- Turns a motor's rotation into the piston stroke of a pipette, and must hold position with the motor off. 3,000 a year.
- Datum: z up from the cone ends, along the screw's axis (mm).
- Nut: acetal, 8 long, thread 4 × 1 single-start; its lower end travels from z = 113 to 147.2.
- Lower bearing: bore 4, inner ring 5.6 outside, z 157.2 to 161.2; takes thrust both ways. The screw enters from below, through a 7.2 hole.
- Above it, on a 4 mm shaft: spacer, encoder disc and acetal gear wheel, up to z = 170.6. The last two need a flat 1.6 from the axis.
- Upper bearing: bore 3, z 170.6 to 174.6, under an M3 lock nut 4 high.
- Loads at stall: 12 × 6 = 72 N mm; thrust at most 72 × 2π / 1 = 452 N, if nothing were lost to friction.
- Greased, 4 to 40 °C.

Holding position without power is left to the thread. A 1 mm lead on 4 mm diameter climbs about 5°, too shallow for the pistons to turn the screw back.

The screw is turned from 303 stainless, which machines freely and does not rust. Both journals are cut in one chucking, so the bearings run true to each other.

A 5.4 mm collar carries the lower bearing. It stays within the 5.6 mm inner ring and passes the 7.2 mm hole. Below it, a 2.7 mm relief gives the threading tool room to run out, and the nut's top passes 0.8 mm over it at full travel. Weakest is the M3 end, which takes the downward pull: 452 / 4.5 mm² = 100 MPa, well below yield.

The 4 mm journal ends at z = 170.55, 0.05 mm below the gear's hub. The lock nut nips the plastic by that much, then seats on steel. A milled flat drives the wheel and sets the disc. The M3 end reaches z = 179.6, right through the nut.

The model, in CadQuery:

```python
"""Lead screw."""

import cadquery as cq

LEAD_D = 4
THREAD_TOP, RELIEF_D, SHOULDER_Z, SHOULDER_D = 154.4, 2.7, 156, 5.4
NUT_Z = 113
SCREW_TIP = NUT_Z - 1
LOWER_BEARING, UPPER_BEARING = (4, 9, 4, 5.6), (3, 10, 4, 5.2)  # 684 and 623: bore, outside, width, inner ring
LOWER_Z = 157.2
DECK_Z = 161.2
UPPER_Z = 170.6
JOURNAL_TOP = UPPER_Z - 0.05
FLAT_AT = 1.6
SHAFT_TOP = 179.6

thread, lower, upper, tip = LEAD_D / 2, LOWER_BEARING[0] / 2, UPPER_BEARING[0] / 2, SCREW_TIP
screw = (
    cq.Workplane("XZ")
    .polyline([
        (0, tip), (thread - 0.6, tip), (thread, tip + 0.6), (thread, THREAD_TOP),
        (RELIEF_D / 2, THREAD_TOP), (RELIEF_D / 2, SHOULDER_Z),
        (SHOULDER_D / 2, SHOULDER_Z), (SHOULDER_D / 2, LOWER_Z),
        (lower, LOWER_Z), (lower, JOURNAL_TOP),
        (upper, JOURNAL_TOP), (upper, SHAFT_TOP - 0.4), (upper - 0.4, SHAFT_TOP), (0, SHAFT_TOP),
    ])
    .close()
    .revolve(360, (0, 0), (0, 1))
)
flat = (
    cq.Workplane("XY", origin=(FLAT_AT, -3, DECK_Z - 0.2))
    .box(3 - FLAT_AT, 6, UPPER_Z - (DECK_Z - 0.2), centered=False)
)

result = screw.cut(flat)
```
